At each end of a belt track, this plate joins the beam to a pulley head and stops the carriage. Take the pulley's axis as datum. The beam's end is 220 mm wide and reaches from 78 mm below to 22 mm above, with M6 threads at ±48 mm, level with the axis and 52 mm below. The head is 200 x 122 mm, centred, with M6 threads at (±62, 52) and through-holes at (±48, −52). A 50 mm belt passes 40 mm above and below; its loose end must slide out along the beam's floor, 73 mm below. Two 25 mm rubber buffers with M6 studs stand at (±49, 39) and take 850 N together. The head must come off while the plate stays. Indoors, 100 a year.

Two flat faces, windows and threads at exact places make this a milled plate in 6061-T6, 12 mm thick, 200 mm wide and 139 mm high.

The order of removal settles the screws. Two at axis height hold the plate to the beam, with heads sunk 6.5 mm on the head's side so that the head lies flat. Two more go from the carriage's side into the head, also sunk. The lower pair of holes lets the head's long screws pass through to the beam. So the head comes off by four screws, and the plate stays.

Both belt windows are 64 mm wide, 7 mm more than the belt on each side. The upper is a 12 mm slot. The lower is 40 mm high and reaches down to the beam's floor, so the loose belt end slides out without a step.

The buffers' threads run through the full 12 mm, and the head behind backs the plate there.

The part in build123d (millimetres):

```python
"""End plate."""

from collections import namedtuple
from build123d import *

PITCH = {2: 0.4, 3: 0.5, 4: 0.7, 5: 0.8, 6: 1, 8: 1.25, 16: 2}
CLEARANCE = {3: 3.4, 4: 4.5, 5: 5.5, 6: 6.6, 8: 9}
COUNTERBORE = {4: 8, 5: 10, 6: 11, 8: 15}
SUNK_HEAD = 2.24  # ISO 10642, in diameters
Z = Vector(0, 0, 1)
SIDES = (-1, 1)
END_PLATE_T, PLATE_CORNER = 12, 3
HEAD_W = 200
HEAD_H = 122
PULLEY_Z = 78
BEAM_SCREWS, HEAD_SCREWS = [[(s * 48, z) for s in SIDES] for z in (0, -52)]
PLATE_SCREWS = [(s * 62, 52) for s in SIDES]
BELT_W = 50
BELT_WINDOW_W, BELT_WINDOW_R = BELT_W + 14, 6  # in the end plates
BELT_WINDOWS = ((39, 12), (-53, 40))  # middle and height; the lower one goes down to the beam's floor, so that the belt's end slides out
BUFFER_Y = 49
BUFFER_Z = 117
Bore = namedtuple("Bore", "at along d depth thread pitch head head_depth sink through ream", defaults=(0, 0, 0, 0, 0, True, False))


def plain(at, along, d, depth, **more):
    return Bore(Vector(at), Vector(along), d, depth, **more)


def clear(at, along, screw, depth, head_depth=0, sunk=False):
    """A screw's clearance hole, counterbored or countersunk."""
    return plain(at, along, CLEARANCE[screw], depth, head=COUNTERBORE[screw] if head_depth else 0, head_depth=head_depth,
                 sink=round(SUNK_HEAD * screw, 2) * sunk)


def tapped(at, along, screw, thread, through=False, pitch=None, spare=3):
    """A tapped hole; a blind one is drilled so many spare pitches deeper."""
    pitch = pitch or PITCH[screw]
    return plain(at, along, screw, thread + spare * pitch * (not through), thread=thread, pitch=pitch, through=through)


def core_d(hole):
    return round(hole.d - hole.pitch + 0.01, 1) if hole.thread else hole.d


def drill(holes):
    """Cuts holes into the part that is being built."""
    tools = []
    for h in holes:
        r, start = (h.d if h.through else core_d(h)) / 2, -1
        if h.sink:
            side = [(h.sink / 2, start), (h.sink / 2, 0), (r, h.sink / 2 - r)]
        elif h.head:
            side = [(h.head / 2, start), (h.head / 2, h.head_depth), (r, h.head_depth)]
        elif h.thread and not h.through:
            side = [(h.d / 2, start), (h.d / 2, h.thread), (r, h.thread)]
        else:
            side = [(r, start)]
        end = h.depth + h.through
        outline = Wire.make_polygon([(x, 0, z) for x, z in [(0, start), *side, (r, end), (0, end)]])
        tools.append(Plane(h.at, z_dir=h.along) * Solid.revolve(Face(outline), 360, Axis.Z))
    add(tools, mode=Mode.SUBTRACT)


BUFFER_HOLES = [tapped((s * BUFFER_Y, BUFFER_Z - PULLEY_Z, END_PLATE_T), -Z, 6, END_PLATE_T, through=True) for s in SIDES]
BEAM_SCREW_HOLES = [clear(at, Z, 6, END_PLATE_T, 6.5) for at in BEAM_SCREWS]
PLATE_SCREW_HOLES = [clear((*at, END_PLATE_T), -Z, 6, END_PLATE_T, 6.5) for at in PLATE_SCREWS]
END_PLATE_HOLES = BUFFER_HOLES + [clear((*at, END_PLATE_T), -Z, 6, END_PLATE_T) for at in HEAD_SCREWS] + PLATE_SCREW_HOLES + BEAM_SCREW_HOLES

with BuildPart() as plate:
    with BuildSketch():
        with Locations((0, -PULLEY_Z)):
            RectangleRounded(HEAD_W, PULLEY_Z + HEAD_H / 2, PLATE_CORNER, align=(Align.CENTER, Align.MIN))
        (upper, slot), (lower, height) = BELT_WINDOWS
        with Locations((0, upper)):
            SlotOverall(BELT_WINDOW_W, slot, mode=Mode.SUBTRACT)
        with Locations((0, lower)):
            RectangleRounded(BELT_WINDOW_W, height, BELT_WINDOW_R, mode=Mode.SUBTRACT)
    extrude(amount=END_PLATE_T)
    drill(END_PLATE_HOLES)

result = plate.part
```
